Could you do the back half of a toy gun that clips onto a robot's right forearm? It should look like a weapon with several barrels and be about as long as the forearm and fist together, roughly 100 mm. Both halves together may weigh 20 g. It is pulled off and pushed on all the time.

The forearm's guard has two tapered holes, 12 mm apart along the arm. Each is 5.08 mm across at the guard's face, narrows by 0.6° a side, and is 8.7 mm deep. The gun's seam plane passes through both axes.

From the upper hole's centre at the face, the front half has two 2.6 mm sockets, both 12.3 mm outboard: one 13 mm above and one 3 mm below. The halves are never opened again. 100,000 a year, black.

With the seam running through both mounting holes, each half of the gun carries half of each peg. That way the pegs draw from the mould without a slide. They are 7.7 mm long and 5.09 mm across at the shoulder, about 0.01 mm more than the hole, so they wedge and still come off by hand. At 0.6° a side they wedge about 0.6 mm before the shoulder reaches the guard's face (0.012 / (2 x 0.0105)), and the gun stands off by that much. Pegs of 5.14 mm, 0.06 mm more than the hole, would hold it off by about 3 mm (0.06 / (2 x 0.0105)): pressing them home would take several hundred newtons. The front half carries the other half of each peg, so its designer is asked for the same 5.09 mm. The slim pegs leave only about 0.01 mm for wear and for scatter in moulding before the shoulder touches first and the gun drops off. So the mould is cut for the slim pegs, and opened little by little until moulded guns hold.

The half is black ABS, moulded hollow. The body is 50 mm long with a 1.7 mm wall, and the barrel is hollow too, with extra room under the thick muzzle sleeve. This keeps weight down and lessens sink marks; the pair is still to be weighed. With no more than that, some places would still sink: the disc on the body's side would be 3.2 mm thick, the three narrow bands up to 3.3 mm, the sleeve's end wall 3 mm, and the two whole muzzles at the tip up to 4.6 mm. So the disc has a round pocket behind it, 11 mm across and 1.2 mm deep, which leaves 2 mm, with the upper peg's post carried on to the pocket's floor. Each narrow band has a groove behind it in the bore, 1 mm deep, 3 mm wide at its mouth and 1 mm at its floor, which leaves up to 2.3 mm. The room under the sleeve runs on to about 1.8 mm from the sleeve's end, and each of these muzzles has a pocket from the seam, 2 mm wide and 5 mm deep, that leaves 1.7 mm at its front. The posts of the two locating pegs are 3.6 mm thick where they meet the wall, and may still leave a faint mark.

Two 2.5 mm pegs meet the front half's sockets for position, and solvent cement holds the seam.

Round ridges stand in a ring of six about the barrel, half of the ring on each side of the seam. Four bands tie them together to the eye. A disc and a recess break up the flat side of the body. The gun is 101 mm long.

The part in CadQuery (millimetres):

```python
"""Gun back, for the right arm. z = 0 is the shoulder's axis and z points up the hanging arm; -x is outboard, +y is back.
The upper hole's centre at the guard's face is (-43.7, 0, -57). All is drawn with +x outboard, and mirrored at the end."""

import math
import cadquery as cq

DRAFT = math.tan(math.radians(1.5))
CORE_DRAFT = math.tan(math.radians(0.7))
PIN_DRAFT = math.tan(math.radians(0.6))
FAR = 400
PEG_D = 2.6
PEG_L = 3.5
PEG_GRIP = 2.9
PEG_PLAY = 0.1


def section(z, x0, x1, h, c):
    """Corners of a half section from x0 over the height h to x1, with chamfers c."""
    return [cq.Vector(x, y, z) for x, y in ((x0, 0), (x0, h - c), (x0 + c, h), (x1 - c, h), (x1, h - c), (x1, 0))]


def body(rows, wall=0.0, start=2.0, end=1.5):
    """A drafted half body on the parting y = 0, lofted along z through rows (z, x0, x1, h, chamfer).
    start, end: chamfers of that end. wall: the same body that much further in;
    it then reaches 1 past the parting, so that a half shell is the one less the other."""
    sink, last = 1.0 * (wall > 0), len(rows) - 1

    def thick(k, i):
        lean = max(abs((rows[j + 1][i] - rows[j][i]) / (rows[j + 1][0] - rows[j][0])) for j in (k - 1, k) if 0 <= j < last)
        return wall * min(math.hypot(1, lean), 1.7)

    inner = [(r[0] + wall * ((k == 0) - (k == last)), r[1] + thick(k, 1), r[2] - thick(k, 2), r[3] - thick(k, 3) + sink,
              max(r[4] - wall / 2, r[4] / 4)) for k, r in enumerate(rows)]
    nets, tips = [section(*r) for r in inner], []
    for k, j, size in ((0, 1, start), (last, last - 1, end)):
        by = max(size - wall / 2, size / 4)
        z, x0, x1, h, c = inner[k]
        tips.append(section(z, x0 + by, x1 - by, h - by, max(c - by / 2, c / 4)))
        share = by / abs(inner[j][0] - z)
        nets[k] = [p + (q - p) * share for p, q in zip(nets[k], nets[j])]

    middle, length = (inner[0][0] + inner[-1][0]) / 2, inner[-1][0] - inner[0][0]
    wires = []
    for n in (tips[0], *nets, tips[1]):
        centre, width = (n[0].x + n[-1].x) / 2, n[-1].x - n[0].x
        points = [cq.Vector(p.x + (centre - p.x) * p.y * 2.6 * DRAFT / width, p.y - sink,
                            p.z + (middle - p.z) * p.y * 2 * DRAFT / length) for p in n]
        wires.append(cq.Wire.makePolygon(points, close=True))
    return cq.Workplane(obj=cq.Solid.makeLoft(wires, True))


def rect(x0, x1, z0, z1):
    return [(x0, z0), (x1, z0), (x1, z1), (x0, z1)]


def polar(r, degrees, centre=(0, 0)):
    return (centre[0] + r * math.cos(math.radians(degrees)), centre[1] + r * math.sin(math.radians(degrees)))


def contour(outline, h, inset=0.0, r=0.0):
    """The closed wire through corners (x, z) at the height h, drawn in by inset."""
    points = [complex(*p) for p in outline]
    sense = math.copysign(1, sum((p.conjugate() * q).imag for p, q in zip(points, points[1:] + points[:1])))
    corners = []
    for k, p in enumerate(points):
        before, after = points[k - 1], points[(k + 1) % len(points)]
        u, v = (p - before) / abs(p - before), (after - p) / abs(after - p)
        turn = math.atan2((v / u).imag, (v / u).real)
        tip = p + (u + v) / abs(u + v) * 1j * sense * inset / math.cos(turn / 2)
        corners.append(cq.Vector(tip.real, h, tip.imag))
    wire = cq.Wire.makePolygon(corners, close=True)
    return wire.fillet2D(max(r - inset, 0.2), wire.Vertices()) if r else wire


def pad(outline, *levels, r=0.0):
    """An outline lofted straight through levels (h, inset)."""
    return cq.Workplane(obj=cq.Solid.makeLoft([contour(outline, h, inset, r) for h, inset in levels], True))


def prism(outline, h0, h1, taper=DRAFT, r=0.0):
    """An outline, true to size at h0, extruded with draft to h1."""
    return pad(outline, (h0, 0), (h1, abs(h1 - h0) * taper), r=r)


def spun(origin, axis, profile, seam):
    """A profile of (radius, distance along the axis) revolved; an open one is closed on the axis."""
    first, final = profile[0], profile[-1]
    if first == final:
        points = list(profile[:-1])
    else:
        points = [(0, first[1])] * bool(first[0]) + list(profile) + [(0, final[1])] * bool(final[0])
    plane = cq.Plane(origin=origin, xDir=seam, normal=cq.Vector(*seam).cross(cq.Vector(*axis)))
    return cq.Workplane(plane).polyline(points).close().revolve(360, (0, 0, 0), (0, 1, 0))


def rod(at, *profile):
    """A round feature along the pull, from (radius, height) pairs."""
    return spun((at[0], 0, at[1]), (0, 1, 0), profile, (0.8, 0, 0.6))


def down(at, *profile):
    """A round feature along the barrel, from (radius, distance below the shoulder) pairs."""
    return spun((*at, 0), (0, 0, -1), profile, (0, -1, 0))


def pegs(places, top=45):
    """Posts that end in a peg, which enters a socket of the other half."""
    r = (PEG_D - PEG_PLAY) / 2
    root = r + (PEG_L - PEG_GRIP) * CORE_DRAFT
    return [rod(p, (r - 0.3, -PEG_L), (r, 0.4 - PEG_L), (r, PEG_GRIP - PEG_L), (root, 0), (r + 0.45, 0), (r + 0.45 + top * PIN_DRAFT, top))
            for p in places]


GUARD_SOCKETS = [(0, -57), (0, -69)]
MOUNT_D = 5
GUN_X, GUN_TOP, GUN_BREECH, GUN_TIP, GUN_DISC = 56, -26, -76, -127, (56, -48)
GUN_PEGS = [(56, -44), (56, -60)]
GUARD_FACE = 43.7
GUN_ROWS = [(GUN_BREECH, 46.5, 65, 9.5, 3), (-68, 44.5, 68, 10, 4), (-40, 46, 67.5, 10, 4), (GUN_TOP, 52.5, 63.5, 6.5, 2.5)]


def gun_barrel(wall):
    return down((GUN_X, 0), (5.6 - wall, -GUN_BREECH - 4), (5.6 - wall, -GUN_TIP - 3 - wall), (0, -GUN_TIP - 2.7 - wall))


below = cq.Workplane("XY").box(2 * FAR, FAR, 2 * FAR).translate((0, -FAR / 2, 0))

barrels = [down(polar(4.2, k * 60, (GUN_X, 0)), (2.1, -GUN_BREECH - 1), (2.1, -GUN_TIP - 8)) for k in range(4)]
tips = [down(polar(5.3, k * 60, (GUN_X, 0)), (2.3, -GUN_TIP - 5), (2.3, -GUN_TIP - 0.6), (1.2, -GUN_TIP)) for k in (0, 3)]
bands = [down((GUN_X, 0), (3, z - 0.3), (r - 0.6, z), (r, z + 0.6), (r, z + length - 0.6), (r - 0.6, z + length), (3, z + length + 0.3))
         for z, length, r in ((75, 4, 7), (93, 3, 7.2), (103, 3, 7.2), (112, 13, 8.2))]
# The mounting pegs start slim: the mould is opened until they hold
mounts = [spun((0, 0, z), (1, 0, 0), [(2, 36), (MOUNT_D / 2 - 0.035, 36.5), (MOUNT_D / 2 + 0.045, GUARD_FACE), (3.4, GUARD_FACE + 0.1), (3.4, 48)],
               (0, -1, 0)) for _, z in GUARD_SOCKETS]
tips += [pad(rect(x - 2.2, x + 2.2, GUN_TIP, GUN_TIP + 4), (0, 0), (5.8, 0.1), (6.8, 1), r=1) for x in (GUN_X - 2.65, GUN_X + 2.65)]
flutes = [prism(rect(GUN_X + x - 0.6, GUN_X + x + 0.6, GUN_TIP + 3.5, GUN_TIP + 13.5), h, 10, -0.1) for x, h in ((-5, 5.6), (0, 7.5), (5, 5.6))]
breech = [(49.5, GUN_BREECH - 1), (49.5, -71.5), (57, -71.5), (63.5, -66), (63.5, GUN_BREECH - 1)]
# Against sink marks: a pocket behind the disc, a groove behind each narrow band, and a pocket in each whole muzzle
pockets = [rod(GUN_DISC, (5.53, 7), (5.5, 9.5)),
           *(down((GUN_X, 0), (3.4, z - 2), (4.9, z - 0.5), (4.9, z + 0.5), (3.4, z + 2)) for z in (77, 94.5, 104.5)),
           *(prism(rect(x - 1, x + 1, GUN_TIP + 1.7, GUN_TIP + 4.2), -1, 5, CORE_DRAFT) for x in (GUN_X - 2.65, GUN_X + 2.65))]
# the upper post runs on through the disc's pocket
post_room = below.union(body(GUN_ROWS, 0.9)).union(rod(GUN_DISC, (6, 5), (6, 9.9)))

half = body(GUN_ROWS).cut(prism(breech, 7.8, 60, -CORE_DRAFT).cut(body(GUN_ROWS, 0.5)))
for feature in [gun_barrel(0), *barrels, *tips, *bands, *mounts, prism([(66, -58), (70, -56), (70, -51), (66, -45)], 0, 2)]:
    half = half.union(feature)
half = (
    half.cut(below)
    .union(rod(GUN_DISC, (7, 8), (6.9, 10.6), (6, 11.5)))
    .union(prism(rect(52, 60, -63, -57), 9, 10.5, 0.5, r=1.5))
    .cut(rod(GUN_DISC, (4, 10.8), (4.8, 10.8), (5.1, 12), (3.7, 12), (4, 10.8)))
)
for groove in [*flutes, prism(rect(GUN_X - 2.8, GUN_X + 2.8, GUN_DISC[1] - 0.5, GUN_DISC[1] + 0.5), 10.9, 12, -0.1)]:
    half = half.cut(groove)
for hollow in [body(GUN_ROWS, 1.7), gun_barrel(1.7), down((GUN_X, 0), (3.9, 113.5), (5.8, 114), (5.8, 123.2), (3.9, 123.5)), *pockets]:
    half = half.cut(hollow)
for post in pegs(GUN_PEGS):
    half = half.union(post.intersect(post_room))

result = half.mirror("YZ")
```
